This upright support carries the front of the motor platform on the separator, and two crane hooks lift the package by it.

Heights are above the separator's axis, and widths from the support's own centreline.

- Separator: 762 mm outside, its axis 35 mm to the left
- Platform: underside at 480 mm; its two 20 mm skirts hang down to 393 mm, with inner faces at 342 mm on each side
- Hooks: 430 mm out on each side, at 322 mm, each needing a 52 mm hole

The motor puts about 7 kN on it (1,100 kg × 9.81 × 522 / 800). There are four lifting points in all, but two may have to carry everything: 23 kN each (4.6 t × 9.81 / 2). Separator and platform are of weldable steel. Sixty packages a year.

One flat plate can do both jobs: hold up the platform and reach out to the hooks. It is laser-cut from 20 mm S235, which welds readily to shell and platform.

The lower edge is cut to the shell's 381 mm radius, with its centre 35 mm off the plate's own. The plate therefore sits snugly on the shell, and it follows the shell over some 138°. It can still turn round the shell and slide along it, though: 1° of turn puts one end of its 684 mm top edge 12 mm above the other. Before welding, that edge is set level and the plate's place along the shell is measured. Between the skirts it rises to the platform's underside, 99 mm above the top of the shell.

The ears pass under the skirts and end 490 mm out. Above each 52 mm hole there are 45 mm of steel, so a 23 kN pull shears it at 23,000 / (2 × 45 × 20) = 13 MPa. At its root an ear is 183 mm deep. With the hook 72 mm further out, it bends there at about 15 MPa.

The lower outer corners are rounded to 50 mm.

The model, in FreeCAD:

```python
"""Lifting saddle. Heights (z) count from the floor, 1195 mm below the separator's axis."""

import FreeCAD as App
import Part
from FreeCAD import Vector

Y = Vector(0, 1, 0)
SIDES = (-1, 1)
VESSEL = Vector(0, 0, 1195)
VESSEL_R = 381
DRIVE_X = 35
PLATFORM_HALF = 362
PLATFORM_TOP = 1695
PLATFORM_EDGE = 1588
PLATFORM_T = 20
SADDLE_T = 20
EAR_HALF, EAR_HOLE_X, EAR_HOLE_Z, LIFT_HOLE = 490, 430, 1517, 52


def on_y(points, y):
    return [Vector(p[0], y, p[1]) for p in points]


def holes(d, points, way, depth):
    return [Part.makeCylinder(d / 2, depth, p, way) for p in points]


def outline(points, thickness):
    """A polygon; a corner with a third number is rounded to that radius."""
    corners = on_y(points, 0)
    face = Part.Face(Part.makePolygon([*corners, corners[0]]))
    shape = face.extrude(Y * thickness)
    for u, v, r in (p for p in points if len(p) == 3):
        middle = Vector(u, thickness / 2, v)
        edges = [e for e in shape.Edges if e.CenterOfMass.distanceToPoint(middle) < 0.01]
        shape = shape.makeFillet(r, edges)
    return shape


def mirrored(half):
    return [*half, *[(-p[0], *p[1:]) for p in reversed(half)]]


def cradle(points, centre, r, thickness, lift_holes=()):
    """An upright plate that is cut to fit round a shell."""
    plate = outline(points, thickness)
    cutters = holes(2 * r, on_y([centre], 0), Y, thickness)
    cutters += holes(LIFT_HOLE, on_y(lift_holes, 0), Y, thickness)
    for cutter in cutters:
        plate = plate.cut(cutter)
    return plate


inner, top = PLATFORM_HALF - PLATFORM_T, PLATFORM_TOP - PLATFORM_T
half = [(inner, top), (inner, PLATFORM_EDGE), (EAR_HALF, PLATFORM_EDGE), (EAR_HALF, 1478, 50), (PLATFORM_HALF - 4, 1405), (PLATFORM_HALF - 4, 1260)]

result = cradle(mirrored(half), (-DRIVE_X, VESSEL.z), VESSEL_R, SADDLE_T, [(i * EAR_HOLE_X, EAR_HOLE_Z) for i in SIDES])
Part.show(result)
```
